Four motor leads, two of 6 mm and two of 4 mm, pass through the hollow roll reducer of a robot's forearm. The reducer's fast input shaft, bore 21 mm, would wear them through. Design the lining that keeps them apart.

Measure from the reducer's output face, backward. The forearm is screwed to that face and has a recess 36 mm across and 2 mm deep round the bore; the output's own bore is 26 mm. The lining turns with the forearm, ±180° at up to 340°/s. Behind the reducer is a fixed grease case. Its 20 mm lip seal sits 65.5 to 70.5 mm back and must run on the lining; the case ends at 73.5 mm.

Each lead carries a 10 mm plug, which has to pass beside the three other leads. 24 a year.

Seal and shaft fix the outside: 20 mm runs under the seal's lip and leaves 0.5 mm all round in the 21 mm shaft. The bore should be as large as the wall allows. At 17.5 mm the wall is 1.25 mm, and a 10 mm plug passes beside a 6 mm lead with 1.5 mm over; the thin leads lie in the gaps at the sides.

The tube is 76 mm long, so it comes out 2.5 mm behind the grease case and the leads never touch the case's edge. A flange, 2 mm thick and just under 36 mm across, is shut in between the reducer and the forearm, so no screw is needed.

Acetal is smooth against rubber and doesn't conduct. The seal's lip sees only 59 mm/s. Turning from bar suits 24 a year; a mould would not pay. The bore's front mouth has a 1 mm chamfer where the leads bend away. At the rear end the leads twist by ±180°, and a square edge would chafe them, so the bore's edge is rounded by 0.3 mm there. Outside, the last 2 mm taper to 18.4 mm, to enter the seal's free lip of about 19 mm; a chamfer of only 0.3 mm would leave 19.4 mm, which can fold the lip on the way in. Between the taper and the rounding 0.15 mm of flat wall is left.

The model, in CadQuery:

```python
"""Cable bush. Its flange is shut in between the J4 reducer's output and the forearm."""

import cadquery as cq

BUSH = dict(flange=36, thick=2, d=20, bore=17.5, long=76)  # keeps the harness off the J4 reducer's running shaft

flange, thick, d, bore, long = BUSH.values()
taper, tip, edge = 2, 18.4, 0.3  # rear end: length and small end of the taper that enters the seal's lip; rounding of the bore, for the leads

result = (
    cq.Workplane("XZ")
    .moveTo(bore / 2 + edge, -long)
    .lineTo(tip / 2, -long)
    .lineTo(d / 2, taper - long)
    .lineTo(d / 2, 0)
    .lineTo(flange / 2 - 0.05, 0)
    .lineTo(flange / 2 - 0.05, thick)
    .lineTo(bore / 2 + 1, thick)
    .lineTo(bore / 2, thick - 1)
    .lineTo(bore / 2, edge - long)
    .tangentArcPoint((bore / 2 + edge, -long), relative=False)
    .close()
    .revolve(360, (0, 0, 0), (0, 1, 0))
)
```
